Fifty times a year, a 0.5 kg gearmotor has to be fixed square and in line to the end block of an outdoor camera slide, against 1.3 N m of stall torque. From the shaft's axis, the block's face is 60 mm wide and reaches 14.5 mm down and 16.5 mm up, with M4 threads 25 mm to each side at 11 mm up and 9 mm down, two 4 mm dowels standing out 5 mm at 25 mm to each side and 1 mm up, and a 25 mm room for the coupling. The gearmotor has a pilot 22 mm in diameter and 2 mm high, four M3 threads 7 mm deep on a 28 mm circle at 45 degrees, an 8 mm shaft 20 mm long, and a motor 42.3 mm square behind it.

The gearmotor's threads face the block, so its screws can only be driven from the block's side. A separate plate solves this: it is screwed to the gearmotor first, and then to the block from outside, past the motor.

It is milled from 6061 plate to the block's outline, 60 x 31 mm. The pilot recess, 22.05 mm wide and 2.5 deep, and the two dowel holes are cut in one set-up, because together they line up the two shafts. The dowels also take the torque: 1.3 N m over 50 mm is 26 N each.

At 8 mm thick the plate can sink the M3 heads 3.5 mm deep. They lie partly over the block's face and would otherwise hold the plate off it. That leaves 4.5 mm under the heads. A 12 mm hole clears the shaft.

CAD program (build123d, mm):

```python
"""Motor plate."""

from functools import cache
from math import cos, radians, sin
from build123d import *

X, Y, Z = Vector(1, 0, 0), Vector(0, 1, 0), Vector(0, 0, 1)
BASE = (Align.CENTER, Align.CENTER, Align.MIN)
CUT = Mode.SUBTRACT
CLEAR = {2: 2.4, 3: 3.4, 4: 4.5, 5: 5.5, 6: 6.6, 8: 8.5}
COUNTERBORE = {3: 6, 4: 8, 5: 9.5}
LEAD = 0.5  # lead-in of bores, seats and shaft ends
RAIL_H = 35
FLOOR = 4
DOWEL_D = 4
AXIS_Z = 18.5
MOUNT_T = 8
MOUNT_HALF = 30
MOUNT_SCREW = (25, 10)
MOUNT_DOWEL_X = 25
MOUNT_HOLE_D = 12
MOUNT_PILOT = 2.5
REDUCER_HOLE_R = 14
PILOT_D = 22


def aim(at, along):
    """The place at a point, with its z along a direction."""
    return Plane(origin=at, z_dir=along).location


def polar(r, turn, z=0):
    return Vector(r * cos(radians(turn)), r * sin(radians(turn)), z)


def corners(a, b):
    return [(i * a, j * b) for i in (-1, 1) for j in (-1, 1)]


def rod(at, along, d, length, mode=Mode.ADD):
    with Locations(aim(at, along)):
        Cylinder(d / 2, length, align=BASE, mode=mode)


def block(x, y, z, r=0, along=Z, mode=Mode.ADD):
    """A cuboid between limits, with its edges along one axis rounded."""
    x, y, z = sorted(x), sorted(y), sorted(z)
    plane, u, v, w = (Plane.XY, x, y, z) if along is Z else (Plane.YZ, y, z, x) if along is X else (Plane.ZX, z, x, y)
    with BuildSketch(plane.offset(w[0])) as outline:
        with Locations((sum(u) / 2, sum(v) / 2)):
            RectangleRounded(u[1] - u[0], v[1] - v[0], r) if r else Rectangle(u[1] - u[0], v[1] - v[0])
    extrude(outline.sketch, w[1] - w[0], mode=mode)


def holes(points, along, d, depth, lead=0):
    for at in points:
        rod(at, along, d, depth, CUT)
        if lead:
            with Locations(aim(at, along)):
                Cone(d / 2 + lead, d / 2, lead, align=BASE, mode=CUT)


def counterbored(points, along, m, seat, depth):
    holes(points, along, COUNTERBORE[m], seat)
    holes(points, along, CLEAR[m], depth)


MOUNT_SCREWS = [(x, z + 1) for x, z in corners(*MOUNT_SCREW)]
MOUNT_DOWELS = [(side * MOUNT_DOWEL_X, 1) for side in (-1, 1)]
REDUCER_SCREWS = [polar(REDUCER_HOLE_R, turn) for turn in range(45, 360, 90)]


@cache
def make_motor_plate():
    with BuildPart() as plate:
        block((-MOUNT_HALF, MOUNT_HALF), (0, MOUNT_T), (FLOOR - AXIS_Z, RAIL_H - AXIS_Z), 1, Y)
        holes([(0, MOUNT_T, 0)], -Y, PILOT_D + 0.05, MOUNT_PILOT, LEAD)
        holes([(0, 0, 0)], Y, MOUNT_HOLE_D, MOUNT_T)
        counterbored([(p.X, 0, p.Y) for p in REDUCER_SCREWS], Y, 3, 3.5, MOUNT_T)
        holes([(x, 0, z) for x, z in MOUNT_SCREWS], Y, CLEAR[4], MOUNT_T)
        holes([(x, 0, z) for x, z in MOUNT_DOWELS], Y, DOWEL_D + 0.02, MOUNT_T)
    return plate.part


result = make_motor_plate()
```
